This plate closes the back of a hollow robot motor. It holds the shaft's rear bearing, carries the brake, and is the clamp that ties the motor into its housing. 2,000 a year.

Datum: end face of the motor's sleeve, z outward.
- Sleeve: outside Ø92, bore Ø85.06. Windings end at z = −3.
- Bearing: 35 × 47 × 7, from z = −2 to 5, then a wave washer, 0.7 high when fitted, 40 N. The shaft beyond is Ø34, at up to 3,000 rpm.
- Tie screws: four M5 at radius 50.5, from 15° every 90°.
- Brake: Ø72, 2.5 N m, seated at z = 7, three M3 at radius 31, from 0°.
- Motor lead: Ø4 in a sleeve grommet, at radius 37, 300°.
- Housing: bore Ø112. Twelve M4 screws with Ø7 heads must pass at radius 51, from 0° every 30°, with the plate in place. The plate goes in past four lugs, 8 wide, that reach in to radius 48.5, from 45° every 90°, and a boss, 15 wide, that reaches in to radius 47 at 345°. The harness, leads of Ø4 and Ø3 side by side, later runs past the plate at radius 51, 0°.

The bearing must share the sleeve's axis, so its seat and the locating pilot are turned together from 6061-T6; the outline is milled afterwards.

The pilot, Ø85.03 and 2 mm deep, enters the sleeve with 0.03 mm play and stays 1 mm off the windings. The bearing's seat is Ø47.02, so the outer ring can slide and the washer can preload it. A 1.3 mm roof with a Ø37 bore backs the washer and clears the shaft.

A full disc would block the twelve screws. The plate is therefore Ø92, with four ears 8.9 mm wide for the ties. Each ear lies halfway between two screws and, with its blend, comes no nearer to their heads than the disc does, which leaves them 1.5 mm. Its tip stays 1 mm inside the housing, and 8 mm radii blend it into the disc.

The plate is 9 mm thick in all. The brake's screws each take only 2.5 / 0.031 / 3 = 27 N, so M3 threads in aluminium suffice. A Ø6 hole takes the lead's grommet.

The model, in build123d:

```python
"""Shoulder rear plate. z = 0 is the joint's output face; the brief's datum, the end face of the motor's sleeve, lies at z = 88."""

import math
from dataclasses import dataclass
from build123d import *

FLANGE_T = 4  # output flange, and the seam band on its rim
PLAY = 0.03  # comes off each pilot
BOND = 0.06  # glue gap on diameter
SNUG = 0.02  # holes of pressed dowels are this much tight, seats of outer bearing rings this much wide
WAVE_H = 0.7  # preload washer as fitted; it goes solid before the encoder's gap closes
CUP_FLOOR = 2
BOARD_T = 1.6
READER_POST, BOARD_POST = 5, 6
MOTOR_RING_H, OUTPUT_RING_T, RING_LIP, RING_GAP = 4, 3, 1, 0.5  # each encoder ring seats by its lip on the end of its shaft or tube
CARRIER_H = 6
EAR_BLEND = 8
BRAKE_ANGLES = (0, 120, 240)
MOTOR_LEAD = 300
NOTCH_DEPTH = 8
NOTCH_FLOOR = 2
CLEAR = {2.5: 2.9, 3: 3.4, 4: 4.5, 5: 5.5, 6: 6.6, 8: 9}
HEAD = {2.5: 4.5, 3: 5.5, 4: 7, 5: 8.5, 6: 10, 8: 13}


@dataclass(eq=False)
class Size:
    """One size of joint. z runs along its axis from the output face toward the cap, x along its branch."""
    name: str
    barrel: float  # outside diameter
    axis_z: float  # output face to the branch's axis
    branch: float  # joint axis to the branch's face
    top: float  # top edge of the cap
    seam: tuple  # the cap's seam: height on the axis, slant
    posts: tuple  # cap screws: radius, then (angle, length of the post) for each
    wall: float
    cap_wall: float
    branch_t: float
    branch_bore: float
    pilot: float  # of the output flange
    arm_bolts: tuple  # thread, circle, length
    gear: tuple  # frame size, outside diameter, flange thickness, length of the output ring, length
    out_bolts: tuple  # thread, circle, count, length
    first_bolt: float  # its angle on the output flange
    ports: tuple  # in the housing, over these screws: angle of the first, half its arc, width
    dowel: tuple  # in the output flange: radius, angle
    spline: tuple  # outside diameter, width
    spline_bolts: tuple
    cam_bolts: tuple
    bulkhead: float
    nose: float
    floor: float
    sleeve: float
    motor: tuple  # outside diameter, stack, end winding, air gap diameter, rotor bore, bare rim
    front_bearing: tuple
    rear_bearing: tuple
    encoder_bearing: tuple
    seal: tuple  # on the shaft
    tube_seal: tuple  # on the cable tube
    shaft_bore: float
    plate_t: float
    ties: tuple  # thread, radius, length
    tie_angles: tuple
    brake: tuple  # outside diameter, height, hub, across its flats
    stack_r: float  # circle of the brake screws and standoffs
    ring: float  # diameter of the encoder rings
    tube: tuple  # stock diameter, wall, diameter of its seats, largest interference in the flange (H7/u6), diameter of its nose
    board: tuple  # diameter, hole, cable notch from the axis, offset of the outgoing socket
    sockets: tuple  # of motor, brake and encoder on the board: x, y and the way each faces
    wires: tuple  # diameter of the power pair, the control bundle, the motor leads
    torque: tuple  # N m: lasting and peak at the joint, motor, brake
    speed: float
    idle_rpm: float  # of the motor at 48 V

    def __post_init__(self):
        self.r = self.barrel / 2
        self.bore = self.barrel - 2 * self.wall
        self.branch_d = self.barrel - 1
        self.teeth_d = 2.54 * self.gear[0]
        self.ring_top = FLANGE_T + self.gear[3]
        self.step_z = self.ring_top + self.out_bolts[0] + 1
        self.spline_top = FLANGE_T + self.gear[4]
        self.bulkhead_top = self.spline_top + self.bulkhead
        self.cam_z = self.spline_top - self.spline[1] + 0.5
        self.cup_z = self.cam_z - CUP_FLOOR - self.cam_bolts[0] - 1 - self.tube_seal[2]
        self.shaft_z = self.spline_top - 3
        self.nose_z = self.spline_top + 0.5
        self.floor_top = self.bulkhead_top + self.floor
        self.stack_z = self.floor_top + 1 + self.motor[2]
        self.plate_z = self.stack_z + self.motor[1] + self.motor[2] + 1
        self.sleeve_top = self.plate_z + 2
        self.plate_top = self.plate_z + self.plate_t
        self.brake_top = self.plate_top + self.brake[1]
        self.reader_z = self.brake_top + READER_POST
        self.reader_d = 2 * self.stack_r + 8
        self.motor_ring_z = self.reader_z - RING_GAP - MOTOR_RING_H
        self.shaft_end = self.reader_z - RING_GAP - RING_LIP
        self.carrier_z = self.reader_z + BOARD_T
        self.output_ring_z = self.carrier_z + RING_GAP
        self.encoder_bearing_z = self.output_ring_z + OUTPUT_RING_T + RING_GAP
        self.tube_end = self.encoder_bearing_z + self.encoder_bearing[2]
        self.tube_bore = self.tube[0] - 2 * self.tube[1]
        self.board_z = self.carrier_z + CARRIER_H + BOARD_POST
        self.post_top = self.top - NOTCH_DEPTH - NOTCH_FLOOR
        self.lead_r = (self.motor[0] + self.motor[3]) / 4
        self.bend = 3 * self.wires[0] + 0.6
        self.lane = (self.sleeve + self.bore) / 4  # where the harness passes the motor


LARGE_SOCKETS = ((-1.5, -36.5, 0), (-23, 11.5, 180), (19.5, 12.5, 0))
SHOULDER = Size("Shoulder", barrel=120, axis_z=66, branch=75, top=141, seam=(108.5, 22), posts=(52.5, (45, 10), (135, 40), (225, 40), (315, 10)),
                wall=4, cap_wall=2.5, branch_t=10, branch_bore=36, pilot=36, arm_bolts=(6, 52, 20),
                gear=(25, 110, 3, 22, 33), out_bolts=(4, 102, 12, 35), first_bolt=8.5, ports=(0, 0, 8.5), dowel=(26, 180),
                spline=(85, 10), spline_bolts=(4, 77, 12, 12), cam_bolts=(3, 33.5, 4, 14),
                bulkhead=6, nose=66, floor=7, sleeve=92, motor=(85, 23, 5.5, 63, 51, 2.2),
                front_bearing=(40, 52, 7), rear_bearing=(35, 47, 7), encoder_bearing=(30, 37, 4), seal=(40, 47, 4), tube_seal=(25, 40, 7),
                shaft_bore=27, plate_t=9, ties=(5, 50.5, 60), tie_angles=(15, 105, 195, 285),
                brake=(72, 14, 34, 32), stack_r=31, ring=44, tube=(28.575, 3.3, 25, 0.06, 22.5), board=(86, 20, 30.5, 0), sockets=LARGE_SOCKETS, wires=(4, 3, 4),
                torque=(140, 204, 2.4, 2.5), speed=180, idle_rpm=3600)


def polar(radius, angle, z=0.0):
    return radius * math.cos(math.radians(angle)), radius * math.sin(math.radians(angle)), z


def chamfered(corners):
    """Corners (diameter, z) or (diameter, z, chamfer) of a closed half section, as points (radius, z)."""
    points = [Vector(c[0] / 2, c[1]) for c in corners]
    out = []
    for k, (corner, point) in enumerate(zip(corners, points)):
        near = (points[k - 1], points[(k + 1) % len(points)])
        out += [point + (other - point).normalized() * corner[2] for other in near] if len(corner) > 2 else [point]
    return [(p.X, p.Y) for p in out]


def half_section(corners):
    with BuildSketch(Plane.XZ) as section:
        Polygon(*chamfered(corners), align=None)
    return section.sketch


def rear_plate_section(s):
    seat, race, pilot, blank = s.rear_bearing[1] + SNUG, s.plate_z + s.rear_bearing[2] + WAVE_H, s.motor[0] + BOND - PLAY, s.bore + 1
    return [(seat, s.plate_z, 0.3), (pilot, s.plate_z, 0.3), (pilot, s.sleeve_top), (blank, s.sleeve_top), (blank, s.plate_top),
            (s.rear_bearing[0] + 2, s.plate_top), (s.rear_bearing[0] + 2, race), (seat, race)]


def rear_plate_outline(s):
    """Ears for the tie screws; the harness, the output screws and the housing's lugs pass between them."""
    with BuildSketch() as outline:
        Circle(s.sleeve / 2)
        with Locations(*[Rot(0, 0, angle) * Pos(s.ties[1] - 5, 0) for angle in s.tie_angles]):
            SlotCenterToCenter(10, HEAD[s.ties[0]] + 0.4)
        offset(amount=EAR_BLEND)
        offset(amount=-EAR_BLEND)
    return outline.sketch


s = SHOULDER

with BuildPart() as plate:
    revolve(half_section(rear_plate_section(s)), Axis.Z)
    extrude(rear_plate_outline(s), amount=s.top, mode=Mode.INTERSECT)
    with Locations((0, 0, s.plate_top)):
        with Locations(*[polar(s.ties[1], angle) for angle in s.tie_angles]):
            Hole(CLEAR[s.ties[0]] / 2)
        with Locations(*[polar(s.stack_r, angle) for angle in BRAKE_ANGLES]):
            Hole(3 / 2)
        with Locations(polar(s.lead_r, MOTOR_LEAD)):
            Hole(s.wires[2] / 2 + 1)

result = plate.part
```
